The battery of our drone hangs upside down under this part. Datum: the middle of its top face, x along the battery.

Above, four posts with M3 threads end on that face at x = ±45, y = ±20. Below hangs a soft-cased pack, 105 x 36 x 34 mm and 285 g, with a 2 mm rubber pad between; some packs are 2 mm longer. A 20 mm strap runs round part and pack at the middle, and there are 25 mm of free height above for it.

In a 50 g hit the pack pulls with 140 N, downward on the strap or endways. It must not slide out, and its cells must not be squeezed when it is put in. The strap has to stay in the middle. Packs are changed after every match. We need 3,000 a year.

Endways, friction alone can't be trusted with 140 N, so a lip 8 mm deep turns down at each end. The lips are about 107.5 mm apart: a 107 mm pack goes in unsqueezed, and a normal one slides about 1.2 mm from the middle before it stops. With 140 N near its tip, a lip of 28 x 2.2 mm sees about 44 MPa. The slide adds shock, which needs a test.

Downward, the strap loads the middle of a 90 mm span between the posts. The floor is 3 mm thick, and beside its two lightening windows about 20.3 mm of width carries 1,890 N mm, or 62 MPa. That calls for PA6-GF30.

Injection moulding forms lips, windows and the two strap ribs on top in one piece, parted on the underside. The ribs are 2 mm high and leave 21.5 mm for the strap. Four ears reach out to the posts.

CAD program (OpenSCAD, mm):

```openscad
// Battery tray. z = 0 is its underside, 3 mm below the brief's datum; z points up.

$fn = 96;
eps = 0.01;

DRAFT = 1;
M3_MOULDED = 3.4;
EAR_X = 45;
EAR_Y = 20;
EAR_R = 5.5;
// in a landing the pack hangs on the middle of the tray
TRAY_T = 3;
TRAY_W = 36;
// a lip at each end of the tray stops the pack in a hit; a pack 2 mm over length goes between them
STOP_H = 8;
STOP_W = 28;
STOP_T = 2.2;
STOP_PLAY = 1.2;
// ribs that keep the strap in the middle; a window's place, length and width
GUIDE_H = 2;
GUIDE_T = 1.5;
TRAY_WINDOW = [26, 22, 16];
PACK_L = 105;
STRAP_W = 20;

end = PACK_L / 2 + STOP_PLAY;
lean = STOP_H * tan(DRAFT);

module corners(x, y) {
    for (i = [-1, 1], j = [-1, 1])
        translate([i * x, j * y]) children();
}

module both_ends() {
    for (a = [0, 180])
        rotate(a) children();
}

module rounded_rectangle(length, width, r) {
    offset(r = r) square([length - 2 * r, width - 2 * r], center = true);
}

function stop_half_width(z) = STOP_W / 2 + z * tan(2 * DRAFT);

module stop() {
    root = 1; // sunk into the tray
    top = root + 1;
    bottom = -STOP_H - 1;
    intersection() {
        rotate([90, 0, 0])
            linear_extrude(STOP_W + 2, center = true)
                polygon([
                    [end - 1, root],
                    [end - 1, 0],
                    [end, -1],
                    [end + lean, 1 - STOP_H],
                    [end + lean + 0.8, -STOP_H],
                    [end + STOP_T - lean, -STOP_H],
                    [end + STOP_T, 0],
                    [end + STOP_T - root, root]
                ]);
        // the sides narrow towards the tip
        rotate([90, 0, 90])
            linear_extrude(end + STOP_T + 1)
                polygon([
                    [-stop_half_width(bottom), bottom],
                    [stop_half_width(bottom), bottom],
                    [stop_half_width(top), top],
                    [-stop_half_width(top), top]
                ]);
    }
}

module outline() {
    difference() {
        offset(r = -2) offset(delta = 2) {
            rounded_rectangle(2 * (end + STOP_T), TRAY_W, 2);
            corners(EAR_X, EAR_Y) circle(EAR_R);
        }
        both_ends()
            translate([TRAY_WINDOW[0], 0])
                rounded_rectangle(TRAY_WINDOW[1], TRAY_WINDOW[2], 4);
    }
}

module guide() {
    translate([STRAP_W / 2 + GUIDE_T / 2, -(TRAY_W - 4) / 2, TRAY_T - eps])
        cube([GUIDE_T, TRAY_W - 4, GUIDE_H + eps]);
}

module tray() {
    difference() {
        union() {
            linear_extrude(TRAY_T) outline();
            both_ends() {
                stop();
                guide();
            }
        }
        corners(EAR_X, EAR_Y)
            translate([0, 0, -eps])
                cylinder(d = M3_MOULDED, h = TRAY_T + 2 * eps);
    }
}

tray();
```
